The frame of a small hand-screwed workshop clamp carries the closing force from the screw's nut thread round to a fixed jaw. Datum: the screw axis at the thread's inner mouth, positive toward the jaw.

- Thread: right hand, 12 × 2.5 mm, 30° trapezoidal, 10 mm bore. At the rated opening of 75 mm the screw's thread ends at −4.4 mm; five turns must still engage.
- Jaw face: at +85 mm, square to the axis, backing a 16 mm round pad.
- Open stop: the pad's 90° cone seats at 13 mm diameter, at the datum.
- A handle sweeps past at −34 mm; leave 10 mm for fingers.
- Reach: at least 35 mm clear beside the axis; nothing beyond 75 mm.
- Load: 4.5 kN along the axis. Abuse to 11 kN may bend it, not break it.
- Mass: at most 0.48 kg.
- Damp workshops, knocks, low cost; 20,000 a year.

Bending governs: 4.5 kN acts about 55 mm from the spine's centroid, or 250 N m. An I-section puts the metal at the edges, with a 5 mm inner rim in tension, a 4 mm outer rim and an 8 mm web. The spine then carries about 200 MPa.

Ductile iron EN-GJS-700-2 has a proof stress of 420 MPa and bends before it breaks. Sand casting suits 20,000 a year, and pockets open to both sides need no cores. The sides have 2° of draft from the mid-plane.

The inside corners are worst stressed, so they are R13, deepened by 3 mm and backed by diagonal ribs. Reach falls from 44 to 38.4 mm beside the jaw.

The boss is 18.5 mm long, which keeps five turns engaged, and 20 mm across, which leaves 4 mm round the thread. Its inner countersink is the pad's seat. The 19.5 × 22 mm anvil is milled, because draft would leave a ridge across its face. Powder coat keeps off rust.

The model, in build123d:

```python
"""Frame. The tapped thread is drawn plain, at its major diameter."""

from math import radians, sqrt, tan
from build123d import *

THICK, DRAFT, EDGE_R, BLEND_R = 17, 2, 1.5, 2
SLOPE, CROWN_Y, CROWN_R = 5, 22, 10               # the sides fall away from the window, and from this line toward boss and nose
THROAT, SPAN, INNER_R = 44, 88.5, 13              # the window inside the C
HAUNCH_L, HAUNCH_H, HAUNCH_R = 22, 3, 60
ROOT, ELBOW = (-15, 0), (-24, 63.5)               # outer edge of the boss arm
HEEL, NOSE = (104, 64), (92.5, -10.5)             # outer edge of the jaw arm
BACK_R, JAW_R, CORNER_R = 450, 66, 28
INNER_RIM, OUTER_RIM, RIB = 5, 4, 5.5
WEB, POCKET_DRAFT = 8, 25
POCKET_STARTS = (0, 11.5), (SPAN, 5.5)            # next to the boss, next to the anvil
POCKET_INNER_R, POCKET_OUTER_R, POCKET_END_R = 7, 4.5, 3
SEAM_W, SEAM_H, SEAM_SLOPE = 1.4, 0.1, 25         # what fettling leaves of the parting line
BOSS_D, BOSS_L = 20, 18.5
GAP = 85                                          # from the boss to the anvil's face
ANVIL_W, ANVIL_T, ANVIL_SLOPE = 19.5, 8, 10
ANVIL_TIP, ANVIL_CORNER, ANVIL_HEEL = -12.5, -9, 9.5
ANVIL_TIP_R, ANVIL_HEEL_R, ANVIL_EDGE_R = 5.5, 3, 1
THREAD_D = 12
NUT_MOUTH = 13


def frame_outline():
    with BuildSketch() as outline:
        with BuildLine():
            Polyline(ELBOW, ROOT, (0, 0), (0, THROAT - HAUNCH_H), (HAUNCH_L, THROAT),
                     (SPAN - HAUNCH_L, THROAT), (SPAN, THROAT - HAUNCH_H), (SPAN, NOSE[1]), NOSE)
            RadiusArc(NOSE, HEEL, -JAW_R)
            RadiusArc(HEEL, ELBOW, -BACK_R)
        make_face()
        fillet(outline.vertices().group_by(Axis.Y)[3], HAUNCH_R)
        fillet(outline.vertices().group_by(Axis.Y)[2], INNER_R)
        fillet(outline.vertices().sort_by(Axis.Y)[-2:], CORNER_R)
    return outline.sketch


def frame_pockets():
    """Three pockets between the rims, parted by a diagonal rib at each corner."""
    with BuildSketch() as pockets:
        offset(frame_outline(), -OUTER_RIM)
        with Locations((SPAN / 2, 0)):
            window = Rectangle(SPAN + 2 * INNER_RIM, 2 * (THROAT + INNER_RIM), mode=Mode.SUBTRACT)
        with Locations(Location((0, THROAT), 135), Location((SPAN, THROAT), 45)):
            ribs = Rectangle(THROAT, RIB, align=(Align.MIN, Align.CENTER), mode=Mode.SUBTRACT)
        with Locations(*POCKET_STARTS):
            Rectangle(SPAN / 2, THROAT, align=(Align.CENTER, Align.MAX), mode=Mode.SUBTRACT)
        fillet([v for v in pockets.vertices() if ribs.distance_to(v) < 0.01 < window.distance_to(v)], POCKET_OUTER_R)
        fillet([v for v in pockets.vertices() if ribs.distance_to(v) + window.distance_to(v) < 0.01], POCKET_INNER_R)
        fillet(pockets.vertices().sort_by(Axis.Y)[:4], POCKET_END_R)
    return pockets.sketch


def half_boss():
    """A barrel with drafted ends, the inner one flush with the arm."""
    with BuildPart() as boss:
        with BuildSketch():
            Rectangle(BOSS_L, 2 * BOSS_D, align=(Align.MAX, Align.CENTER))
        extrude(amount=BOSS_D, taper=DRAFT)
        Cylinder(BOSS_D / 2, 2 * BOSS_L, rotation=(0, 90, 0), mode=Mode.INTERSECT)
        fillet(boss.faces().sort_by(Axis.X)[0].edges().sort_by(Axis.Z)[1:], EDGE_R)
    return boss.part


def half_anvil():
    """A plate with a rounded tip and a sloping back, wider than the arm."""
    top, slope = ANVIL_W / 2, tan(radians(DRAFT))
    with BuildPart() as anvil:
        with BuildSketch(Plane.YZ.offset(GAP)) as face:  # a flat, milled face
            with BuildLine():
                Polyline((ANVIL_TIP, 0), (ANVIL_HEEL, 0), (ANVIL_HEEL - top * slope, top), (ANVIL_CORNER, top))
                TangentArc((ANVIL_TIP, 0), (ANVIL_CORNER, top), tangent=(slope, 1))
            make_face()
            tip_corner, heel_corner = face.vertices().group_by(Axis.Y)[-1].sort_by(Axis.X)
            fillet(tip_corner, ANVIL_TIP_R)
            fillet(heel_corner, ANVIL_HEEL_R)
        extrude(amount=ANVIL_T)
        draft(anvil.faces().sort_by(Axis.X)[-1], Plane.XY, ANVIL_SLOPE)
        fillet(anvil.faces().sort_by(Axis.X)[-1].edges().sort_by(Axis.Z)[1:], EDGE_R)
        fillet(anvil.faces().sort_by(Axis.X)[0].edges().sort_by(Axis.Z)[1:], ANVIL_EDGE_R)
    return anvil.part


def crown():
    """The room under one side of the frame: highest at the inner rim, which carries the tension."""
    with BuildPart() as room:
        with BuildSketch():
            with Locations((SPAN / 2, (CROWN_Y + THROAT) / 2)):
                RectangleRounded(SPAN, THROAT - CROWN_Y, CROWN_R)
            offset(amount=THICK / 2 / tan(radians(SLOPE)))
        extrude(amount=THICK / 2 + 0.5, taper=90 - SLOPE)
    return room.part


def seam():
    """A low ridge round the parting, which ends short of the pad's seat."""
    with BuildPart() as ridge:
        with BuildSketch():
            offset(frame_outline(), SEAM_H, kind=Kind.INTERSECTION)
            Circle(BOSS_D / 2, mode=Mode.SUBTRACT)
        extrude(amount=SEAM_W / 2)
        draft(ridge.faces().sort_by(Axis.Z)[1:-1], Plane.XY, SEAM_SLOPE)
        mirror(about=Plane.XY)
    return ridge.part


def edge_pair(part, x, y, z):
    """The edge at a point, and its twin across the parting."""
    return [part.edges().sort_by_distance((x, y, side * z))[0] for side in (1, -1)]


def frame_casting():
    """The frame with its boss still solid."""
    top, floor = THICK / 2, WEB / 2
    pockets, anvil = frame_pockets(), half_anvil()
    with BuildPart() as frame:
        extrude(frame_outline(), top + 0.5)
        draft(frame.faces().sort_by(Axis.Z)[1:-1], Plane.XY, DRAFT)
        extrude(Plane.XY.offset(floor) * pockets, top, mode=Mode.SUBTRACT)
        draft(frame.faces().filter_by_position(Axis.Z, floor + 1, top), Plane.XY.offset(top - 1), POCKET_DRAFT)
        fillet(frame.edges().filter_by_position(Axis.Z, floor - 0.1, floor + 0.1), EDGE_R)  # pocket floors
        add(crown(), mode=Mode.INTERSECT)
        fillet([e for e in frame.edges(Select.NEW) if pockets.distance_to((e @ 0.5).project_to_plane(Plane.XY)) < 1], EDGE_R)  # pocket lips
        fillet(frame.edges().sort_by_distance((SPAN / 2, 2 * THROAT, 2 * THICK))[0], EDGE_R)  # outer rim
        add(half_boss())
        mirror(about=Plane.XY)  # the underside has the same pockets
        fillet(edge_pair(frame, -BOSS_L / 2, sqrt(BOSS_D**2 - THICK**2) / 2, top), BLEND_R)  # boss into its arm
        fillet(edge_pair(frame, SPAN / 2, THROAT, top), EDGE_R)  # inner rim, on round the boss
        add(anvil + anvil.mirror(Plane.XY))
        fillet(edge_pair(frame, GAP + ANVIL_T, 0, top - 1), BLEND_R)  # anvil into its arm
        add(seam())
    return frame.part


with BuildPart() as frame:
    add(frame_casting())
    with Locations(Plane.YZ, Plane((-BOSS_L, 0, 0), z_dir=(-1, 0, 0))):
        CounterSinkHole(THREAD_D / 2, NUT_MOUTH / 2, BOSS_L, 90)

result = frame.part
```
